Mounts a small gearmotor on a wall and lets the fitter tension its belt. 60 a year. Datum: motor axis.

- Gearmotor, behind: 32 mm diameter, 16 mm pilot standing 2 mm proud, four M3 threads on a 26 mm circle.
- Wall, in front: flat, M4 threads at (±24, ±15), with an opening for the belt pulley.
- Adjustment: at least 2 mm up and down from the middle.
- Belt pull: up to 164 N, straight up.
- Neighbours: a valve 36.5 mm to the left, a turning sector 32 mm above, a cable opening 30 mm below.
- The tension must hold without being reset.

The plate lies flat between motor and wall, so nothing may stand out of its front face. The M3 motor screws are therefore countersunk. Their heads sink 1.9 mm deep, and the motor's 2 mm pilot ends inside the 4 mm plate.

Four upright slots, 4.5 mm wide with 5 mm of travel, give 2.5 mm each way. Friction holds the setting: four M4 screws at 2 kN each and a coefficient of 0.15 give 1.2 kN against 164 N of belt pull.

The outline is 62 × 50 mm. It leaves 5.5 mm to the valve and, with the motor at its highest, 4.5 mm to the sector. A 16 mm hole centres the motor's pilot, with a chamfer on the motor's side. The plate is milled from 6061, tumbled and anodised.

CAD program (OpenSCAD, mm):

```openscad
// Motor plate.

$fn = 96;

CLEAR_M3 = 3.4;
CLEAR_M4 = 4.5;
COUNTERSINK_M3 = 6.72; // ISO 10642
LEAD = 0.5; // lead-in of seats and pilots
MOTOR_PILOT = 16;
MOTOR_PCD = 26;
MOTOR_PLATE = [62, 50, 4];
MOTOR_SLOT = [24, 15];
TENSION = 5;
SIDES = [-1, 1];
eps = 0.01;

// A hole down from z = 0.
module drilled(d, depth) {
    translate([0, 0, -depth - eps])
        cylinder(d = d, h = depth + 2 * eps);
}

// A 90 degree mouth of diameter d.
module coned(d) {
    translate([0, 0, -d / 2])
        cylinder(r1 = 0, r2 = d / 2 + eps, h = d / 2 + eps);
}

module countersunk(clear, head, through) {
    drilled(clear, through);
    coned(head);
}

module circle4(pcd) {
    for (k = [0:3])
        rotate([0, 0, 45 + 90 * k])
            translate([pcd / 2, 0, 0])
                children();
}

module corners4(x, y) {
    for (i = SIDES, j = SIDES)
        translate([i * x, j * y])
            children();
}

module rounded_rectangle(w, h, r) {
    offset(r = r)
        square([w - 2 * r, h - 2 * r], center = true);
}

module slot(length, d) {
    hull()
        for (j = SIDES)
            translate([0, j * length / 2])
                circle(d = d);
}

module plate() {
    w = MOTOR_PLATE[0];
    h = MOTOR_PLATE[1];
    t = MOTOR_PLATE[2];

    difference() {
        translate([0, 0, -t])
            linear_extrude(height = t)
                difference() {
                    rounded_rectangle(w, h, 4);
                    circle(d = MOTOR_PILOT);
                    corners4(MOTOR_SLOT[0], MOTOR_SLOT[1])
                        slot(TENSION, CLEAR_M4);
                }
        circle4(MOTOR_PCD)
            countersunk(CLEAR_M3, COUNTERSINK_M3, t);
        translate([0, 0, -t])
            rotate([180, 0, 0])
                coned(MOTOR_PILOT + 2 * LEAD);
    }
}

plate();
```
